Plug-in fan units are held in their bays by a catch that a push button frees. Design the catch. Datum: the button's axis, at the outer face of the unit's 3 mm front plate; y runs inward, x to the right.

- Bay wall: 11 mm to the left, ±0.35 with play. Its slot starts at y = 10.1 and is 11 high.
- Unit's side wall: inner face, at the nearest, 7.8 to the left at the plate and 8.1 at y = 36. Its window runs from y = 10.5 to 19.3 and is 8.8 high.
- Button stem: 2.7 diameter, tapering to a 1 mm flat tip at y = 7.5. It moves 3.5 inward and returns by its own spring.
- Fixing: one 2.2 mm screw along y at x = 8.4, z = 7.4, against the plate.
- The fan begins at y = 36.

The unit must click in by itself and hold against a pull on its handle. Pressing should take 20 N at most. Warm air. 36,000 a year.

The catch needs a spring, a cam and a hook, and one moulding in PC-ABS V0 gives all three.

The arm is 1.4 thick and hangs from y = 32, leaving 21 mm to the hook. It must draw back about 2.1 to clear with 0.3 to spare, but the button's full stroke takes it to about 3: 1.5 x 1.4 x 3 / 21² = 1.4 % strain, just within the 1.5 % or so that PC-ABS bears repeatedly. That holds only with round corners, as sharp ones can double the strain. So the arm has a radius of 0.7 inside its root at y = 32, and one of 0.3 where it meets the barb's inner end at y = 19. A post 3.8 thick carries it back to the front plate. The post is (3.8 / 1.4)³ = 20 times stiffer in section, so the press bends the arm and not the post.

The barb reaches 12.4 from the axis, 1.4 into the bay wall. Its long ramp lets the unit click in, and its square face holds. Under a pull, the barb's inner end at y = 19 meets the window's edge after 0.3 mm, which spares the arm. As the arm swings, the barb's tip, 5.3 outside the arm's middle, also dips toward the plate: by about 0.8 at full press. A window that starts at y = 10.5 leaves only 0.5, and at the 2.1 that the barb must draw back it has already dipped about 0.8 x 2.1 / 3 = 0.56. The window's outer edge could thus stop it too soon, and the unit might not come free. The designer of the unit's side wall is therefore asked to start the window at y = 10, which leaves 0.2 to spare. Setting the barb's face 0.5 further in would clear the edge too, but would give the unit as much more play in its bay.

A sloping tongue from the arm crosses the stem's path and turns its push into sideways motion. The foot carries a small pad for the screw. Force and travel are to be tested.

The part in CadQuery (millimetres):

```python
"""Fan latch. A foot and a stiff post carry a springy arm with a barb; the button's stem wedges the arm aside"""

import cadquery as cq

DRAFT = 0.5
GRILLE_T = 3
LATCH_SCREW, LATCH_H, LATCH_ROOT, BARB = (8.4, 7.4), 8, (-7.1, 32), (11, 19)    # from the button's axis
ROOT_R, BARB_R = 0.7, 0.3                       # the arm's inside corners, which could crack if they were sharp

(x, root), (hook, ramp), y = LATCH_ROOT, BARB, GRILLE_T

latch = (
    cq.Workplane("XY", origin=(0, 0, -LATCH_H / 2))
    .polyline([(5.6, y), (11.2, y), (11.2, root + 3), (x - 0.7, root + 3), (x - 0.7, ramp + BARB_R)])
    .radiusArc((x - 0.7 - BARB_R, ramp), BARB_R)
    .polyline([
        (-9.6, ramp),
        (-12.4, hook + 1), (-12.4, hook), (x - 0.7, hook), (x - 0.7, hook - 0.6), (-3.4, hook - 0.6), (2.3, 6.4), (3.1, 7.6), (-2.6, hook + 1.6),
        (x + 0.7, hook + 1.6), (x + 0.7, root - ROOT_R),
    ], includeCurrent=True)
    .radiusArc((x + 0.7 + ROOT_R, root), ROOT_R)
    .polyline([(7.4, root), (7.4, y + 2.5), (5.6, y + 2.5)], includeCurrent=True)
    .close()
    .extrude(LATCH_H, taper=DRAFT)
)

lug = (
    cq.Workplane("XY", origin=(LATCH_SCREW[0], y + 1.25, LATCH_H / 2 - 1))
    .rect(5.4, 2.4)
    .extrude(6.7, taper=DRAFT)
)

screw_hole = (
    cq.Workplane("XZ", origin=(0, y, 0))
    .pushPoints([LATCH_SCREW])
    .circle(2.4 / 2)
    .extrude(-3)
)

result = latch.union(lug).cut(screw_hole)
```
